A robot's cables rise through the middle of its turning base into an open well in the shoulder casting. Water and dust in that well mustn't run down the cable way. Design the piece that prevents it and holds the cable seal.

Datum: a step in the casting, facing down. Above it is a 64 mm bore, 10 mm long, which opens into the well's floor. On one side a motor stands in the well, 34 mm from the axis, and its milled seat shortens the bore there to 8 mm. Below it the bore is 68 mm, and a lip seal fills that from 2 mm down. A fixed steel tube, 55 mm across, comes up through the middle to 14 mm above the step; your part turns round it by 170° each way. The bought cable seal expands in a 57 mm bore, is 18 mm long, and has a rim 63 mm across. Leave at least 45 mm between tube and seal, where the cables twist. Cables may tug upwards. 1,500 a year.

It's a tube with a foot, turned from 6061 aluminium tube and anodised.

One 57 mm bore runs right through. It suits the seal at the top, and clears the fixed tube by 1 mm all round at the bottom. The outside is 63 mm, like the seal's rim, which leaves a 3 mm wall.

The part is pressed in from below with sealant. Its seat is 64.04 mm in the 64 mm bore, over the casting's full 10 mm, or 8 mm beside the motor, which it clears by 2 mm. A short taper above leads it in. A collar 67.8 mm across and 2 mm thick stops against the step. As it sits underneath, a tug on the cables pulls it tighter home. The collar also just fills the space above the lip seal.

The top is 83 mm above the step. With 18 mm for the seal, 51 mm stays free for the twisting cables.

The model, in FreeCAD:

```python
"""Cable hood. Z points up along the axis, and the casting's step lies at z = 167."""

import math
import FreeCAD as App
import Part
from FreeCAD import Vector

TURNTABLE_TOP = 175
SEAL_SEAT = 165
HOOD_SEAT = 64
HOOD_COLLAR = 2
HOOD_BORE = 57
HOOD_TOP = 250


def chamfered(profile):
    """An outline of (r, z), in which a third number breaks that corner."""
    out = []
    for before, corner, after in zip(profile[-1:] + profile, profile, profile[1:] + profile[:1]):
        if len(corner) == 2:
            out.append(corner)
            continue
        for other in (before, after):
            share = corner[2] / math.dist(corner[:2], other[:2])
            out.append(tuple(c + (o - c) * share for c, o in zip(corner[:2], other)))
    return out


def turn(profile):
    """Revolves an outline of (r, z) about Z."""
    points = [Vector(r, 0, z) for r, z in chamfered(profile)]
    face = Part.Face(Part.makePolygon(points + points[:1]))
    return face.revolve(Vector(0, 0, 0), Vector(0, 0, 1), 360)


CABLE_HOOD = [(HOOD_BORE / 2, SEAL_SEAT, 0.5), (33.9, SEAL_SEAT, 0.3), (33.9, SEAL_SEAT + HOOD_COLLAR, 0.3), (HOOD_SEAT / 2 + 0.02, SEAL_SEAT + HOOD_COLLAR), (HOOD_SEAT / 2 + 0.02, TURNTABLE_TOP + 2),
              (31.5, TURNTABLE_TOP + 4), (31.5, HOOD_TOP, 0.5), (HOOD_BORE / 2, HOOD_TOP, 1)]  # pressed in from below, with sealant

result = turn(CABLE_HOOD)
Part.show(result)
```
